- Holds a string of air bellows on the back of a therapy glove, between two finger joints or behind the first.
- Datum: the string's axis, 10 mm above the cloth, at the middle of the part.
- The string has a rigid collar of 10 mm diameter and 4.4 mm length there, with a waist of 7.6 mm diameter and 2 mm length in its middle. Soft necks of about 10 mm diameter follow on both sides, and 17 mm folds begin 9 mm from the middle. Behind the first joint, a hose bush of 10 mm diameter enters 3.5 mm from the rear instead.
- The string arrives fully joined, so it can only enter from the side. It must go in by hand and stay in.
- Below: 2 mm of foam cloth, pressed to 1.5 mm, then an ABS plate, 1.5 mm thick at its two holes of 3.2 mm, which lie 12 mm apart along the axis and are countersunk to 5 mm on the far side. Nothing may stand out below the plate.
- Load: 20 N along the axis, at up to six cycles a minute.
- 13 a glove, 390,000 a year.

Sideways entry and a lasting grip call for a clip that springs, so I choose polypropylene. At 390,000 a year a mould with slides is justified. The part is moulded on its side: the core forms the open window, and two slides form the round neck seats.

The roof's lip reaches down to 4.3 mm above the axis, while the collar's radius is 5 mm, so the roof springs up and its lip then holds the string. A 1.6 mm fork in the middle fits the 2 mm waist and takes the 20 N.

The body is 18 mm long, to meet the folds, and 13 mm wide. Floor, roof and closed side are 1.5 mm thick, with 0.6° of draft.

Two 3 mm studs are moulded on and heat-staked flush in the plate's countersinks. The thrust, 11.5 mm above the plate, loads each lengthwise with 20 × 11.5/12 = 19 N, or 2.7 MPa. Each also carries 10 N sideways across the 1.5 mm of soft cloth. Held at both ends, it bends with 10 × 1.5/2 = 7.5 N mm, which on a section modulus of 2.65 mm³ is 2.8 MPa. Together that is 5.5 MPa, far below the 30 MPa or so at which polypropylene yields.

The part in FreeCAD (millimetres):

```python
"""Anchor. X runs along the string's axis toward the fingertip and starts at the part's rear end, 9 mm behind the brief's datum; Z points away from the cloth.

The studs are drawn staked; staked = False gives them as moulded.
"""

import math
import FreeCAD as App
import Part
from FreeCAD import Vector

SLIGHT_DRAFT = 0.6
CLOTH = 2
AXIS_H = 10  # the string's axis over the cloth
NECK_D = 10  # the room for a neck in its anchor
ANCHOR_L = 18
ANCHOR_W = 13
ANCHOR_WALL = 1.5
WINDOW_R = 1
BARB = 0.7
FORK_T, FORK_PLAY = 1.6, 0.2
STUD_D = 3
STUD_PITCH = 12
STUD_HEAD = 5
BACKING_T = 1.5
SQUEEZE = 0.5
WAIST_D = 7.6
WAIST_L = 2

SLOPE = math.tan(math.radians(SLIGHT_DRAFT))


def drafted(low, high, y, start, end, slope=SLOPE):
    """A block from start to end along Y that narrows on its way; low and high are its (x, z) corners in the plane y."""
    a, b = (start - y) * slope, (end - y) * slope
    return Part.makeWedge(low[0] + a, start, low[1] + a, low[1] + b, low[0] + b,
                          high[0] - a, end, high[1] - a, high[1] - b, high[0] - b)


def stud(staked):
    """From an anchor's sole through cloth and backing plate; as moulded it is longer by the volume of its head."""
    r, length, sink = STUD_D / 2, CLOTH - SQUEEZE + BACKING_T, (STUD_HEAD - STUD_D) / 2
    root = [(0, ANCHOR_WALL / 2), (r, ANCHOR_WALL / 2)]
    headed = turned([*root, (r, sink - length), (STUD_HEAD / 2, -length), (0, -length)])
    end = ANCHOR_WALL / 2 - abs(headed.Volume) / (math.pi * r ** 2)
    return headed if staked else turned([*root, (r, end), (0, end)])


def clip_body(length, studs_at, pitch, staked):
    """The outside of an anchor, about the bellows' axis (X), drafted both ways from its middle plane."""
    peg = stud(staked)
    half = drafted((0, -AXIS_H), (length, ANCHOR_W / 2 + FORK_PLAY), 0, 0, ANCHOR_W)
    block = half.fuse(half.mirror(Vector(0, 0, 0), Vector(0, 1, 0)))

    # the round back, longer and deeper than the block
    r, x, foot = ANCHOR_W / 2, -length, -2 * AXIS_H
    outline = Part.Wire([
        Part.LineSegment(Vector(x, -r, 0), Vector(x, -r, foot)).toShape(),
        Part.LineSegment(Vector(x, -r, foot), Vector(x, r, foot)).toShape(),
        Part.LineSegment(Vector(x, r, foot), Vector(x, r, 0)).toShape(),
        Part.Arc(Vector(x, r, 0), Vector(x, 0, r), Vector(x, -r, 0)).toShape(),
    ])
    body = block.common(Part.Face(outline).extrude(Vector(3 * length, 0, 0)))
    pegs = [peg.translated(Vector(studs_at + way * pitch / 2, 0, -AXIS_H)) for way in (-1, 1)]
    return body.multiFuse(pegs).removeSplitter()


def pocket_section(length, y):
    """The pocket's outline in the plane y, from its floor up to the string's axis."""
    inset = (y + ANCHOR_W / 2) * SLOPE
    x0, z0, r = ANCHOR_WALL + inset, ANCHOR_WALL - AXIS_H + inset, WINDOW_R - inset
    x1 = length - x0
    k = r * (1 - math.sqrt(0.5))
    return Part.Wire([
        Part.LineSegment(Vector(x0, y, 0), Vector(x0, y, z0 + r)).toShape(),
        Part.Arc(Vector(x0, y, z0 + r), Vector(x0 + k, y, z0 + k), Vector(x0 + r, y, z0)).toShape(),
        Part.LineSegment(Vector(x0 + r, y, z0), Vector(x1 - r, y, z0)).toShape(),
        Part.Arc(Vector(x1 - r, y, z0), Vector(x1 - k, y, z0 + k), Vector(x1, y, z0 + r)).toShape(),
        Part.LineSegment(Vector(x1, y, z0 + r), Vector(x1, y, 0)).toShape(),
        Part.LineSegment(Vector(x1, y, 0), Vector(x0, y, 0)).toShape(),
    ])


def clip_window(length, throat, throat_l):
    """The pocket that opens to the side, and the throat (low, high) through the end walls; the neck's seats shape the roof."""
    pocket = Part.makeLoft([pocket_section(length, y) for y in (-ANCHOR_W, NECK_D / 2)], True, True)
    passage = drafted((-ANCHOR_WALL, throat[0]), (throat_l + ANCHOR_WALL, throat[1]),
                      -ANCHOR_W / 2, -ANCHOR_W, 0)
    return pocket.fuse(passage)


def anchor_window():
    lip, slot = NECK_D / 2 - BARB, WAIST_D + FORK_PLAY
    window = clip_window(ANCHOR_L, (-NECK_D / 2 - FORK_PLAY, lip), ANCHOR_L)
    fork = drafted(((ANCHOR_L - FORK_T) / 2, -AXIS_H), ((ANCHOR_L + FORK_T) / 2, AXIS_H),
                   -ANCHOR_W / 2, -ANCHOR_W, ANCHOR_W, -SLOPE)

    x, r = (ANCHOR_L - WAIST_L) / 2, slot / 2
    half = r + ANCHOR_W * SLOPE
    outline = Part.Wire([
        Part.Arc(Vector(x, 0, -r), Vector(x, r, 0), Vector(x, 0, r)).toShape(),
        Part.LineSegment(Vector(x, 0, r), Vector(x, -ANCHOR_W, half)).toShape(),
        Part.LineSegment(Vector(x, -ANCHOR_W, half), Vector(x, -ANCHOR_W, -half)).toShape(),
        Part.LineSegment(Vector(x, -ANCHOR_W, -half), Vector(x, 0, -r)).toShape(),
    ])
    waist = Part.Face(outline).extrude(Vector(WAIST_L, 0, 0))
    return window.cut(fork).fuse(waist)


def seat(d, start, length):
    """A seat along X that widens from its start."""
    return Part.makeCone(d / 2, d / 2 + abs(length) * SLOPE, abs(length),
                         Vector(start, 0, 0), Vector(math.copysign(1, length), 0, 0))


def neck_seats(length):
    return [seat(NECK_D, (ANCHOR_L + way * FORK_T) / 2, way * length) for way in (1, -1)]


def turned(points):
    outline = Part.makePolygon([Vector(x, 0, z) for x, z in [*points, points[0]]])
    return Part.Face(outline).revolve(Vector(0, 0, 0), Vector(0, 0, 1), 360)


staked = True

anchor = clip_body(ANCHOR_L, ANCHOR_L / 2, STUD_PITCH, staked)
for tool in [anchor_window(), *neck_seats(ANCHOR_L)]:
    anchor = anchor.cut(tool)

result = anchor.removeSplitter()
Part.show(result)
```
